This gear takes the drive from a toy's motor pinion and hands it to the next wheel, slowed 2.83 times. It turns at up to 5,100 rpm, both ways, on a fixed steel pin of 2 mm, and rests on a post; heights count from that post's face. The motor pinion is acetal, with 12 teeth of module 0.5, shifted +0.3, 11.5 mm away, and spans −0.5 to 2.7 mm. The next wheel is acetal too, with 38 teeth of module 0.5, shifted −0.3, 12.5 mm away. It lies from 3.0 to 5.5 mm and can float up by 0.3 mm. All teeth have a 20 degree pressure angle. The cover's post leaves 6.3 mm of height in all. At motor stall the gear carries 5.4 mN m. Grease, closed housing, 60,000 a year.

Both neighbours are acetal, so this gear is nylon (PA6): unlike plastics wear better on each other. Wheel and pinion are moulded in one piece, which leaves no joint to slip.

The ratio asks for 34 teeth on the wheel, shifted −0.3 to suit the motor pinion. The gear's own pinion has 12 teeth, shifted +0.3, which keeps its roots from being undercut and fits the next wheel. At 5.4 mN m / 3 mm its teeth see 1.8 N, or about 5 MPa at their roots.

The wheel is 2.5 mm thick, so at rest it lies 0.5 mm under the next wheel, and still clears it by 0.2 mm when this gear alone floats up by 0.3 mm. The whole gear is 6.0 mm high: its pinion still covers the next wheel when that floats up, and 0.3 mm of end play remains under the cover. The bore is 2.1 mm, 0.1 mm over the pin, with a lead-in at the bottom for dropping it on.

The part in build123d (millimetres):

```python
"""First gear."""

import math
from build123d import *

def sin(angle):
    return math.sin(math.radians(angle))


def cos(angle):
    return math.cos(math.radians(angle))


def tan(angle):
    return math.tan(math.radians(angle))


def polar(radius, angle, centre=(0, 0)):
    return centre[0] + radius * cos(angle), centre[1] + radius * sin(angle)


LEAD_IN = 0.3
STAGES = ((0.5, 12, 34, 0.3), (0.5, 12, 38, 0.3), (0.5, 12, 40, 0.3), (0.7, 12, 48, 0.3))  # module, pinion, wheel, the pinion's shift
PRESSURE_ANGLE, ADDENDUM, DEDENDUM, BACKLASH = 20, 1, 1.25, 0.16  # in modules; contact ratio 1.5, and over 1.1 with all play
FIRST_WHEEL_Z = 23.5
WHEEL_STEP = 3
WHEEL_FACE = 2.5
OUTPUT_FACE = 3.5
PIN_D = 2
PIN_PLAY = 0.1
WHEEL_Z = [FIRST_WHEEL_Z + k * WHEEL_STEP for k in range(len(STAGES))]
PINION_TOP = [z + face + 0.5 for z, face in zip(WHEEL_Z[1:], (WHEEL_FACE, WHEEL_FACE, OUTPUT_FACE))]


def turned(*points):
    """The solid of revolution of an outline of (radius, z) points."""
    with BuildPart() as solid:
        with BuildSketch(Plane.XZ):
            with BuildLine():
                Polyline(*points, close=True)
            make_face()
        revolve(axis=Axis.Z)
    return solid.part


def pilot(d, mouth, floor, draft=0):
    """A cored hole with a lead-in at its mouth; d across at half its depth."""
    way, taper = math.copysign(LEAD_IN, floor - mouth), abs(floor - mouth) / 2 * tan(draft)
    add(turned((0, mouth), (d / 2 + taper + LEAD_IN, mouth), (d / 2 + taper, mouth + way), (d / 2 - taper, floor), (0, floor)), mode=Mode.SUBTRACT)


def teeth(module, count, shift):
    """An involute spur outline with round roots and a tooth on +X."""
    pitch = module * count / 2
    base, tip, root = pitch * cos(PRESSURE_ANGLE), pitch + (ADDENDUM + shift) * module, pitch - (DEDENDUM - shift) * module
    thickness = module * (math.pi / 2 + 2 * shift * tan(PRESSURE_ANGLE) - BACKLASH / 2)

    def half_angle(radius):
        roll = math.acos(min(base / radius, 1))
        return math.degrees(thickness / (2 * pitch) + tan(PRESSURE_ANGLE) - (math.tan(roll) - roll)) - PRESSURE_ANGLE

    foot = root + 0.25 * module
    radii = (foot, (max(base, foot) + tip) / 2, tip)
    with BuildSketch() as outline:
        with BuildLine():
            for k in range(count):
                at, step = 360 * k / count, 360 / count
                rising, falling = ([polar(r, at + side * half_angle(r)) for r in radii] for side in (-1, 1))
                ThreePointArc(*rising)
                Line(rising[-1], falling[-1])
                ThreePointArc(*falling)
                ThreePointArc(falling[0], polar(root, at + step / 2), polar(foot, at + step - half_angle(foot)))
        make_face()
    return outline.sketch


k = 0

(module, _, wheel, shift), (next_module, pinion, _, next_shift) = STAGES[k], STAGES[k + 1]
height = PINION_TOP[k] - WHEEL_Z[k]
with BuildPart() as gear:
    extrude(teeth(next_module, pinion, next_shift), amount=height, dir=(0, 0, 1))
    extrude(teeth(module, wheel, -shift), amount=WHEEL_FACE, dir=(0, 0, 1))
    pilot(PIN_D + PIN_PLAY, 0, height)

result = gear.part
```
